The fixed core of a small three-phase motor has to turn a two-pole magnet at up to 1,000 Hz. The magnet, in its sleeve, is 19.6 mm across and 24 mm long, level with the core, and may move 0.1 mm sideways. An aluminium housing with a 44 mm bore holds the core, against a shoulder at its upper end, and leads its heat away; it must not loosen in a 100 °C bake. Each of the six coil sides is 27 turns of five 0.5 mm wires, 26.5 mm² of copper, laid in from the bore. One goes into each pump, 1,000 a year.

At 1,000 Hz, eddy currents would heat thick iron, so the core is a bonded stack of stamped NO20 sheets, 0.2 mm thick and 24 mm high, as long as the magnet.

A 21 mm bore leaves 0.7 mm round the sleeve. Six slots, one for each coil side, lie between radii of 12 and 18 mm, separated by teeth 4.5 mm wide. Each slot has about 67 mm², so copper fills 40% of it and leaves space for liners and varnish. The slots open to the bore through 2 mm mouths, which let the wires in. Behind them, 4 mm of iron closes the magnetic path.

The outside is ground to 44.08 mm. Warming the housing to 150 °C opens its bore by about 0.13 mm, enough to slip over. During a bake, the aluminium grows away by up to 0.04 mm on the diameter, and half the grip remains.

The model, in FreeCAD:

```python
"""Motor core."""

import FreeCAD as App
import Part
from FreeCAD import Vector

CORE_TIGHT = 0.04
CORE_R = 22
CORE_BORE_R = 10.5
CORE_H = 24
SLOTS = 6
SLOT_RADII = (12, 18)
TOOTH_W = 4.5
SLOT_MOUTH = 2
AXIS = Vector(0, 0, 1)


def polar(shape, start_angle=0):
    return [
        shape.rotated(Vector(), AXIS, start_angle + i * 360 / SLOTS)
        for i in range(SLOTS)
    ]


def slot_solids(inset):
    ring = Part.makeCylinder(SLOT_RADII[1] - inset, CORE_H).cut(
        Part.makeCylinder(SLOT_RADII[0] + inset, CORE_H)
    )
    width = TOOTH_W + 2 * inset
    tooth = Part.makeBox(CORE_R, width, CORE_H, Vector(0, -width / 2, 0))
    return ring.cut(polar(tooth)).Solids


slots = slot_solids(0)
mouth = Part.makeBox(
    TOOTH_W, SLOT_MOUTH, CORE_H,
    Vector(CORE_BORE_R - TOOTH_W / 2, -SLOT_MOUTH / 2, 0),
)

# the bore's seam lies in a slot mouth, so no bore face is split
bore = Part.makeCylinder(CORE_BORE_R, CORE_H).rotated(Vector(), AXIS, 180 / SLOTS)

body = Part.makeCylinder(CORE_R + CORE_TIGHT, CORE_H)
body = body.cut([bore] + slots + polar(mouth, 180 / SLOTS))

result = body.removeSplitter()
Part.show(result)
```
